A robot grips cherry tomatoes between two moving belts. Design the swinging frame that carries the right-hand belt.

- Datum: its pivot, an upright 6 mm shaft. Heights are below the top of the plate overhead.
- Room: 8 to 116.5 mm down, but open above and below the two pins.
- The belt is endless, on aramid cords, 332 mm long, 94 mm wide and 2.2 mm thick. It runs round a driven roller on the pivot and two 12 x 95 mm rollers on pins with M3 end screws: one 143 mm ahead, one 83 mm ahead and 14 mm inward. The front one must adjust for belt tension.
- A slide plate, 44 x 95 x 3 mm, backs the belt between those two.
- A cam 52.5 mm inward of the pivot pushes with up to 33 N to open it. Its face is 8.5 to 21.5 mm down, and 29 mm behind the pivot when the frame is open. A spring of 40 N hooks on 28 mm inward and 33.5 mm behind, and pulls backward, 40° outward.
- Another lever swings across between 9 and 14.5 mm down.
- Swing 16°; wet with juice; 30 a year.

The frame has to fit inside its own belt, hold three rollers and reach back, under another lever, to a cam. At 30 a year that is a print: PA12 powder, in one piece.

Two arms, 5.5 mm thick and 96 mm apart, hold the rollers' pins. The upper one stands 0.8 mm beyond the rollers, enough to guide the belt's edge but 1.4 mm short of its outer face, so it doesn't touch fruit. A web joins them inside the belt, with windows to save weight. Its sloping face is the bed for the slide plate, with two holes for M3 inserts.

The lower arm is smaller, because the belt has to slip over it. At the upper arm's size it would be 331.5 mm round, but the belt is only about 326 mm round inside, and its cords hardly stretch. So the lower arm stands 0.8 mm inside the rollers, which makes it 321.5 mm round. With the front pin slid back 2 mm, arm and rollers together are about 324.5 mm round, and the belt goes on from below.

An 80 mm lip on the long outer run, as proud as the upper arm, guides the belt's lower edge. In the middle of so long a run it adds less than 0.1 mm to the way round. The lower edge has no other guide, so the front pin must be set to track true.

The front pin sits in slots with 4 mm of travel, which set tension and tracking. The pivot holes are reamed to 6.2 mm.

The lever starts level with the upper arm, then steps down to 15.5 mm, which passes 1 mm under the crossing lever. It is 15 mm wide. Even if all of the spring's 1.7 N m reached the section at the pivot hole, 192 mm³, it would make only about 9 MPa. That is low enough for nylon held open for long spells.

The part in FreeCAD (millimetres):

```python
"""Right finger."""

import FreeCAD as App
import Part
from FreeCAD import Vector

SHORT_CHEEK = 124
GEAR_MODULE = 1
GEAR_TEETH = 35
GEAR_PITCH = GEAR_MODULE * GEAR_TEETH
FINGER_X = 1.5 * GEAR_PITCH
FINGER_Y = -85
FINGER = 143
PICK_ROLLER_D = 12
PICK_SHAFT = 6
PICK_Z = (-110, -15)
FINGER_ARM = 5.5
BELT_LIP = 0.8
NOSE, KNEE, GLIDE, GLIDE_SCREWS = (0, -FINGER), (14, -83), (44, 3), [(0, -36), (0, 36)]  # from nose to knee the belts are parallel on a fruit of 25
NOSE_SLOT = 4
LOWER_LIP = 80  # guides the belt's lower edge on its long outer run
LEVER_KNEE, LEVER_TIP, LEVER_WIDTH = (14, 21.5), (71, 21.5), 15
SPRING_EYE, SPRING_ANCHOR, ANCHOR_REACH, TONGUE, HOOK_HOLE = (28, 33.5), (73, 6), 9, (5.7, 3), 2.4
UP = Vector(0, 0, 1)


def span(size, middle=0):
    return middle - size / 2, middle + size / 2


def disc(diameter, z0, z1, at=(0, 0)):
    return Part.makeCylinder(diameter / 2, z1 - z0, Vector(*at, z0))


def holes(plane, points, diameter, depth):
    """Round holes that start at each place and run against its z."""
    down = plane.Rotation.multVec(-UP)
    return [Part.makeCylinder(diameter / 2, depth, plane.multVec(Vector(*p, 0)), down) for p in points]


def outline(points, z):
    """A face through corner points."""
    corners = [Vector(x, y, z) for x, y in points]
    return Part.Face(Part.makePolygon(corners + corners[:1]))


def panel(plane, u, v, w, radius):
    """A block in the plane's frame, its edges along the plane's z rounded alike."""
    height = w[1] - w[0]
    block = Part.makeBox(u[1] - u[0], v[1] - v[0], height, Vector(u[0], v[0], w[0]))
    block = block.makeFillet(radius, [e for e in block.Edges if e.BoundBox.ZLength > height / 2])
    return block.transformed(plane.toMatrix())


def slot(a, b, width, z, height):
    """A bar with round ends about a and b."""
    a, b = Vector(*a, z), Vector(*b, z)
    along = (b - a).normalize() * (width / 2)
    side = Vector(-along.y, along.x, 0)
    edges = [
        Part.LineSegment(a - side, b - side),
        Part.Arc(b - side, b + along, b + side),
        Part.LineSegment(b + side, a + side),
        Part.Arc(a + side, a - along, a - side),
    ]
    return Part.Face(Part.Wire([e.toShape() for e in edges])).extrude(UP * height)


FINGER_ARMS = (PICK_Z[0] - 0.5 - FINGER_ARM, PICK_Z[1] + 0.5)
LEVER_Z = FINGER_ARMS[1] - FINGER_ARM - 1  # the right lever crosses under the left
GRIP_X = Vector(KNEE[0] - NOSE[0], KNEE[1] - NOSE[1], 0).normalize()
GRIP_NORMAL = Vector(GRIP_X.y, -GRIP_X.x, 0)
GRIP_RUN = (Vector(*NOSE, PICK_Z[0]) + Vector(*KNEE, PICK_Z[1])) * 0.5 + GRIP_NORMAL * (PICK_ROLLER_D / 2)  # under the belt's teeth
BED = App.Placement(GRIP_RUN - GRIP_NORMAL * (GLIDE[1] + 0.1), App.Rotation(GRIP_X, UP, GRIP_NORMAL, "ZXY"))
SIDE = App.Placement(Vector(0, 0, 0), App.Rotation(Vector(0, 1, 0), UP, Vector(1, 0, 0), "ZXY"))


def round_rollers(z, diameter):
    """The outline of a band round three rollers of that size, at a finger's pivot, nose and knee."""
    return outline([(0, 0), NOSE, KNEE], z).makeOffset2D(diameter / 2)


def spring_tongue():
    """An eye for a spring's hook, which bears at the plane's origin and pulls along its x."""
    pull = Vector(FINGER_X - SPRING_EYE[0] - SPRING_ANCHOR[0], SPRING_ANCHOR[1] - FINGER_Y - SPRING_EYE[1], 0).normalize()
    turn = App.Rotation(pull, Vector(-pull.y, pull.x, 0), UP, "ZXY")
    plane = App.Placement(Vector(*SPRING_EYE, LEVER_Z + TONGUE[1] / 2), turn)
    tongue = panel(plane, (-ANCHOR_REACH - 2, 2.5), span(TONGUE[0]), span(TONGUE[1]), 2)
    eye = plane.multVec(Vector(-HOOK_HOLE / 2, 0, 0))
    return tongue, disc(HOOK_HOLE, LEVER_Z, LEVER_Z + TONGUE[1], (eye.x, eye.y))


def finger():
    """A web between the runs of the belt, with the bed behind the gripping run; two arms that carry the rollers and guide the belt's edges, the lower one small enough for the belt to slip over; and the lever that the cam and the spring work."""
    half, low, high = PICK_ROLLER_D / 2 - 1, FINGER_ARMS[0], FINGER_ARMS[1] + FINGER_ARM
    ahead, behind = (BED.multVec(Vector(u, 0, 0)) for u in span(GLIDE[0]))
    web = outline([(-half, ahead.y), (ahead.x, ahead.y), (behind.x, behind.y), (half, behind.y), (half, -9), (-half, -9)], low).extrude(UP * (high - low))
    web = web.cut(panel(SIDE, span(54, -46), span(66, sum(PICK_Z) / 2), (-PICK_ROLLER_D, PICK_ROLLER_D), 8))
    web = web.cut(panel(BED, span(GLIDE[0] - 16, -1), span(56), (-4 - 2 * PICK_ROLLER_D, -4), 6))
    for hole in holes(BED, GLIDE_SCREWS, 4, 7):
        web = web.cut(hole)

    added = []
    for z, lip in zip(FINGER_ARMS, (-BELT_LIP, BELT_LIP)):
        added.append(round_rollers(z, PICK_ROLLER_D + 2 * lip).extrude(UP * FINGER_ARM))
    lip_x = PICK_ROLLER_D / 2 + BELT_LIP
    added.append(Part.makeBox(lip_x, LOWER_LIP, FINGER_ARM, Vector(-lip_x, span(LOWER_LIP, -FINGER / 2)[0], low)))
    for a, b, z in (((0, 0), LEVER_KNEE, FINGER_ARMS[1]), (LEVER_KNEE, LEVER_TIP, LEVER_Z)):
        added.append(slot(a, b, LEVER_WIDTH, z, FINGER_ARM))
    added.append(disc(LEVER_WIDTH + 2, LEVER_Z, high, LEVER_KNEE))
    tongue, hook_hole = spring_tongue()
    added.append(tongue)
    part = web.multiFuse(added).removeSplitter()

    part = part.cut(disc(3.5, low, high, KNEE))
    part = part.cut(hook_hole)
    part = part.cut(disc(PICK_SHAFT + 0.2, -SHORT_CHEEK, 0))
    nose_ends = [(0, y) for y in span(NOSE_SLOT, -FINGER)]
    part = part.cut(slot(*nose_ends, 3.5, -SHORT_CHEEK, SHORT_CHEEK))
    return part.removeSplitter()


def make_right_finger():
    return finger().mirror(Vector(0, 0, 0), Vector(1, 0, 0))


result = make_right_finger()
Part.show(result)
```
